Design the door leaf of a floor-standing control cabinet, IP54, 200 a year. It is opened for service by hand and must look flush and tidy.

- Datum: the opening's lower corner on the hinge side. The opening is 610 mm wide and 836 mm high. Its top is level for 257 mm from the hinge side, then falls at 22.5 degrees.
- The leaf lies flush with the cabinet's face. A frame behind it stands 20 mm back from that face.
- A foam seal, 14 mm wide, sits on the frame, 9 mm inside the opening's edge (19 mm on the hinge side). It presses on the leaf's back with about 40 N in all.
- Two concealed hinges have wings 30 mm long, to be welded to the leaf's edge from 135 and 695 mm up.
- One flush latch, body 116 x 20 mm with a cover of 122 x 26 mm, sits upright at 567 mm across and 407 mm up.
- An M6 earth stud, 12 mm long, is to be welded to the leaf's back at 70 mm across and 75 mm up.

One latch and two hinges have to hold a five-sided leaf evenly against the seal, so the leaf needs stiff edges. It is a shallow tray of 2 mm DC01, laser cut, with all five edges folded back to a depth of 14 mm. The folds stiffen it, hide the cut edges and give the hinge wings a face to be welded to. They end 6 mm short of the frame.

The outside is 600 x 826 mm, which leaves a 5 mm gap all round. The folds have a 2 mm inside radius and stop 1 mm short at each end, so neighbouring flanges don't collide in the brake.

The latch drops into a slot of 117 x 21 mm; its cover hides the edge. No other hole goes through the face, which leaves little to seal. Laser and brake need no tool of their own at 200 a year.

The model, in CadQuery:

```python
"""Door, seen from outside: x runs across from the hinge side, y up. The brief's datum lies at x = 90, y = 265; the face is at z = 2, and the folds point to -z."""

from math import radians, sqrt, tan
import cadquery as cq

CAB_SLOPE = 22.5
SHEET_T = 2
BEND_R = 2
DOOR_LEFT, DOOR_RIGHT, DOOR_BOTTOM, DOOR_TOP, DOOR_KNEE, DOOR_GAP = 90, 700, 265, 1101, 347, 5
DOOR_DEPTH = 14
LATCH_AT = (657, 672)
LATCH_SIZE = (26, 122)
Z = cq.Vector(0, 0, 1)


def folded_edge(start, end, t, r, height):
    """A flange folded square from a sheet on z = 0 that lies left of start to end; height is taken over the sheet."""
    along = (end - start).normalized()
    face = cq.Plane(origin=start + Z * t, xDir=along.cross(Z), normal=along)
    outer = r + t
    q = sqrt(0.5)
    return (
        cq.Workplane(face)
        .moveTo(0, 0)
        .threePointArc((outer * q, outer - outer * q), (outer, outer))
        .lineTo(outer, height)
        .lineTo(r, height)
        .lineTo(r, outer)
        .threePointArc((r * q, outer - r * q), (0, t))
        .close()
        .extrude((end - start).Length)
    )


def door_outline(inset=0):
    """The opening's five corners (x, y), drawn in by inset."""
    left, right, top = DOOR_LEFT + inset, DOOR_RIGHT - inset, DOOR_TOP - inset
    knee = DOOR_KNEE - inset * tan(radians(CAB_SLOPE / 2))
    return [
        (left, DOOR_BOTTOM + inset),
        (right, DOOR_BOTTOM + inset),
        (right, top - (right - knee) * tan(radians(CAB_SLOPE))),
        (knee, top),
        (left, top),
    ]


def tray(corners, height):
    """A sheet with a flange on every side, and a relief at each corner."""
    spots = [cq.Vector(x, y, 0) for x, y in corners]
    sheet = cq.Workplane("XY").polyline(corners).close().extrude(SHEET_T)
    for a, b in zip(spots, spots[1:] + spots[:1]):
        relief = (b - a).normalized() * (SHEET_T / 2)
        sheet = sheet.union(folded_edge(a + relief, b - relief, SHEET_T, BEND_R, height))
    return sheet


latch = (
    cq.Workplane("XY")
    .center(*LATCH_AT)
    .slot2D(LATCH_SIZE[1] - 5, LATCH_SIZE[0] - 5, 90)
    .extrude(SHEET_T)
)
door = tray(door_outline(DOOR_GAP + BEND_R + SHEET_T), DOOR_DEPTH).cut(latch)

result = door
```
